Each arm of a toy robot ends in a claw that a child turns by hand and hangs light things in. The datum is the forearm's end face, with the wrist axis at its centre.

- The forearm is split lengthwise and closes round the claw's root. Its end wall is 2 mm thick with a 4.6 mm bore; the face is 16.8 × 13.5 mm.
- Inside there is 5 mm of room, measured back from the end face.
- A 4.5 × 1 mm O-ring goes inside, against the wall. Squeezed by a fifth, it brakes the wrist.
- The claw turns without end and holds its angle with 10 g in it. A pencil must go in from the front.
- A child may pull it with 30 N along the axis.
- It gets dropped and stepped on; no sharp edges.
- 200,000 a year, two per toy.

A peg with a mushroom head, trapped as the forearm closes, needs no fastener. The neck is 4.4 mm across and carries the 30 N pull at 30/15.2 = 2 MPa. The 7.4 mm head begins 2.8 mm behind the face, which leaves 0.8 mm for the 1 mm ring. The ring draws a 13.5 mm cuff against the forearm, so the claw doesn't wobble. The peg is 4.3 mm long and fits the room.

The hook is an open ring, 25.7 mm outside and 17.7 mm inside, with a 13 mm mouth that lets a pencil in.

ABS is tough enough for drops, and the claw is injection moulded. A solid section of 4 × 14 mm would cool slowly and sink. A groove 1.7 mm wide therefore runs round each face, down to a 2 mm web, and leaves walls of 1 to 1.2 mm. The mould parts in the middle plane, each half forming one groove. The hook's outer edges are rounded by 0.5 mm.

The model, in OpenSCAD:

```openscad
// Claw. About the wrist's face; an O-ring under the peg's mushroom head draws the cuff against the forearm.

$fn = 96;
eps = 0.01;

DRAFT = 1;
SEAM_DRAFT = 1.5;
LEAD = 0.4;
CLAW_X = 14.6;
JOINT_GAP = 0.8;
WRIST_WALL = 2;
WRIST_D = 4.4;
MUSHROOM_D = 7.4;
CUFF_D = 13.5;
CUFF_T = 2.2;
CLAW_R = 10.85;
CLAW_WALL = 4;
CLAW_T = 14;
CLAW_MOUTH = 52;
CLAW_GROOVE = 1.7;
CLAW_WEB = 2;

stem = -WRIST_WALL - JOINT_GAP;
mushroom = [
    [0, stem - 1.5],
    [MUSHROOM_D / 2 - LEAD, stem - 1.45],
    [MUSHROOM_D / 2, stem - 1],
    [MUSHROOM_D / 2, stem - 0.07],
    [WRIST_D / 2, stem - 0.03]
];

// A symmetrical section swept round the hook's arc, with round ends.
module swept() {
    translate([CLAW_X, 0, 0]) {
        rotate([0, 0, CLAW_MOUTH])
            rotate_extrude(angle = 360 - 2 * CLAW_MOUTH)
                translate([CLAW_R, 0]) children();
        for (a = [CLAW_MOUTH, -CLAW_MOUTH])
            rotate([0, 0, a]) translate([CLAW_R, 0, 0])
                rotate_extrude()
                    intersection() {
                        children();
                        translate([0, -CLAW_T]) square([CLAW_WALL, 2 * CLAW_T]);
                    }
    }
}

// The hook's section, drafted both ways from the seam and rounded at its faces.
module hook_section() {
    w = CLAW_WALL / 2;
    h = CLAW_T / 2;
    top = w - h * tan(SEAM_DRAFT);
    offset(r = 0.5) offset(delta = -0.5)
        polygon([[w, 0], [top, h], [-top, h], [-w, 0], [-top, -h], [top, -h]]);
}

// The groove that runs round a face of the hook and cores it out.
module groove_section() {
    w = CLAW_GROOVE / 2;
    h = CLAW_T / 2;
    floor_z = CLAW_WEB / 2;
    floor_w = w - (h - floor_z) * tan(DRAFT);
    for (side = [0, 1])
        mirror([0, side])
            polygon([
                [-floor_w, floor_z], [floor_w, floor_z],
                [w, h], [w, h + eps], [-w, h + eps], [-w, h]
            ]);
}

// The peg with its mushroom head, and the cuff.
module cuff() {
    rotate([0, 90, 0])
        rotate_extrude()
            polygon(concat(mushroom, [
                [WRIST_D / 2, 0],
                [CUFF_D / 2, 0.2],
                [CUFF_D / 2, CUFF_T - 0.5],
                [CUFF_D / 2 - 2, CUFF_T],
                [3.6, CUFF_T + 0.1],
                [3.6, CUFF_T + 1.2],
                [0, CUFF_T + 1.2]
            ]));
}

difference() {
    union() {
        swept() hook_section();
        cuff();
    }
    swept() groove_section();
}
```
